This is the middle housing of a servo motor. It holds the stator, carries its heat to still air and joins the two end covers. 12,000 a year.

Datum: the front joint face and the motor's axis; z runs rearward.
- Joint faces 92 mm apart, within a 180 mm square
- Cover spigots, 5 mm long: 162.96 mm across in front, 167.96 mm behind. Each carries an O-ring, 2.5 mm from its joint face, that seals against the housing's bore
- Steel stator, 165.1 mm across, from z = 16.5 to 86.5. It must stay gripped with the housing at 100 °C and pass on 71.6 N m. Metal interference may be 0.1 mm at most.
- Three 5 mm pins clock the stator: radius 81.3, at 60°, 210° and 300°, from z = 70.5 to 86.5
- M8 screws from the front at (80, 45), (-45, 80), (-80, -45), (45, -80); from the rear at the same places with x reversed
- A 4 mm dowel, 5.5 mm deep, at (45, 80) in front and (-45, 80) behind

Nothing in the outline has to change along the axis, so the frame is an extrusion in 6063-T6, sawn to length. It needs no draft and conducts heat well.

The barrel is 173 mm across, which leaves 4 mm of wall round the stator. Eight ribs, 19 mm wide, run out to the 180 mm square and hold the screws: M8 threads 20 mm deep, with 6 mm of metal outside them.

The seat is bored to 165 mm, for 0.1 mm of interference, up to a 1 mm shoulder at z = 16.5. Aluminium outgrows steel by 0.0018 mm/K here, so that grip alone ends near 75 °C. An epoxy film cured at 150 °C in the hot joint makes up the rest. The peak torque shears it by only 0.024 MPa.

The pins' holes are reamed before boring, which opens them into grooves. They lie under ribs, where the wall is thick. The shrink widens the frame, so end faces, registers, threads and dowel holes are finished after it.

CAD program (FreeCAD, mm):

```python
"""Frame."""

import math
import FreeCAD as App
import Part
from FreeCAD import Vector

LEAD_IN = 0.5
FLANGE_SIDE = 180
FLANGE_T = 18
FRAME_L = 92
BARREL_D = 173
FRAME_RIB_W = 19
FRAME_RIB_OFF = 45
FRAME_RIB_EDGE = 1
FRAME_RIB_ROOT = 1.5
TIE_OUT = 80
TIE_THREAD = 8
TIE_DEPTH = 20
FRONT_REGISTER_D = 163
REAR_REGISTER_D = 168  # its O-ring lies outside the stator's key
DOWEL_D = 4
DOWEL_PRESS = 0.02
DOWEL_HOLE = (DOWEL_D - DOWEL_PRESS, 5.5, 3.8, 6)  # in the frame: reamed size and depth, drilled size and depth
FRONT_TIES = [(TIE_OUT, FRAME_RIB_OFF), (-FRAME_RIB_OFF, TIE_OUT), (-TIE_OUT, -FRAME_RIB_OFF), (FRAME_RIB_OFF, -TIE_OUT)]
REAR_TIES = [(-x, y) for x, y in FRONT_TIES]
FRONT_DOWEL, REAR_DOWEL = REAR_TIES[1], FRONT_TIES[1]  # each in a rib whose screw comes from the other end
TEETH = 12
STACK_AT = 34.5
STACK_L = 70
STATOR_D = 165
STATOR_KEY = (5, 16, 1)  # slotted spring pins, mostly in the teeth and partly in the frame: size, length and wall
KEY_TEETH = (0, 5, 8)  # unevenly spaced, they clock the winding
STATOR_KEY_R = 81.3
STATOR_KEY_HOLE = (STATOR_KEY[0], 22.5, 4.8, 23)  # in the frame: reamed size and depth, drilled size and depth; boring opens it to a groove
STATOR_TURN = -30
PITCH = {3: 0.5, 4: 0.7, 5: 0.8, 6: 1, 8: 1.25, 12: 1.75}
OVER = App.Rotation(Vector(0, 1, 0), 180)
TOOTH_ANGLE = 360 / TEETH
STACK_END = STACK_AT + STACK_L
ORIGIN, Z_AXIS = Vector(0, 0, 0), Vector(0, 0, 1)


def polar(radius, angle):
    return radius * math.cos(math.radians(angle)), radius * math.sin(math.radians(angle))


def slope(length, angle):
    return length * math.tan(math.radians(angle))


def revolved(*points):
    """A solid of revolution about z: corners as (radius, z)."""
    corners = [Vector(r, 0, z) for r, z in points]
    section = Part.Face(Part.makePolygon(corners + corners[:1]))
    return section.revolve(ORIGIN, Z_AXIS, 360)


def tap_drill(d, depth):
    """Size and full depth of the drill for a coarse thread that is tapped so deep."""
    return round(d - PITCH[d], 1), depth + 2 * PITCH[d]


def blind_hole(d, depth, drill, drilled):
    """A tapped or reamed hole from z = 0 down, with the run-out and the point of its drill."""
    return revolved((0, 0), (d / 2, 0), (d / 2, -depth), (drill / 2, -depth), (drill / 2, -drilled), (0, -drilled - slope(drill / 2, 31)))


def tapped_hole(d, depth):
    return blind_hole(d, depth, *tap_drill(d, depth))


def from_front(places, z):
    return [App.Placement(Vector(*p, z), OVER) for p in places]


def from_rear(places, z):
    return [App.Placement(Vector(*p, z), App.Rotation()) for p in places]


def placed(shape, placements):
    return [shape.transformed(p.toMatrix()) for p in placements]


KEY_ANGLES = [90 + STATOR_TURN + TOOTH_ANGLE * k for k in KEY_TEETH]


def frame_body(length):
    """The barrel with its eight ribs."""
    # the barrel's seam is turned into a rib
    barrel = Part.makeCylinder(BARREL_D / 2, length).rotated(ORIGIN, Z_AXIS, 30)
    ribs = []
    for off in (-FRAME_RIB_OFF, FRAME_RIB_OFF):
        low = off - FRAME_RIB_W / 2
        ribs.append(Part.makeBox(FRAME_RIB_W, FLANGE_SIDE, length, Vector(low, -FLANGE_SIDE / 2, 0)))
        ribs.append(Part.makeBox(FLANGE_SIDE, FRAME_RIB_W, length, Vector(-FLANGE_SIDE / 2, low, 0)))
    body = barrel.multiFuse(ribs).removeSplitter()

    def is_upright(e):
        return e.BoundBox.ZLength > length - 0.01

    def is_tip(e):
        return max(abs(e.CenterOfMass.x), abs(e.CenterOfMass.y)) > FLANGE_SIDE / 2 - 0.01

    roots = [e for e in body.Edges if is_upright(e) and not is_tip(e)]
    body = body.makeFillet(FRAME_RIB_ROOT, roots)
    tips = [e for e in body.Edges if is_upright(e) and is_tip(e)]
    return body.makeFillet(FRAME_RIB_EDGE, tips)


front, seat, rear = FRONT_REGISTER_D / 2, STATOR_D / 2, REAR_REGISTER_D / 2
shoulder, mouth = STACK_AT - FLANGE_T, STACK_END - FLANGE_T
frame = frame_body(FRAME_L)

# the bore, with a shoulder for the stator; its seam is turned to a key groove
bore = revolved((0, 0), (front + LEAD_IN, 0), (front, 2 * LEAD_IN), (front, shoulder), (seat, shoulder), (seat, mouth - 2 * LEAD_IN),
                (seat + LEAD_IN, mouth), (rear, mouth), (rear, FRAME_L - 2 * LEAD_IN), (rear + LEAD_IN, FRAME_L), (0, FRAME_L))
frame = frame.cut(bore.rotated(ORIGIN, Z_AXIS, KEY_ANGLES[0]))

# each under a rib, for the stator's keys; the seams face the axis
key_places = [App.Placement(Vector(*polar(STATOR_KEY_R, a), FRAME_L), App.Rotation(Z_AXIS, a + 180)) for a in KEY_ANGLES]
holes = placed(blind_hole(*STATOR_KEY_HOLE), key_places)
holes += placed(tapped_hole(TIE_THREAD, TIE_DEPTH), from_front(FRONT_TIES, 0) + from_rear(REAR_TIES, FRAME_L))
holes += placed(blind_hole(*DOWEL_HOLE), from_front([FRONT_DOWEL], 0) + from_rear([REAR_DOWEL], FRAME_L))
for hole in holes:
    frame = frame.cut(hole)

result = frame
Part.show(result)
```
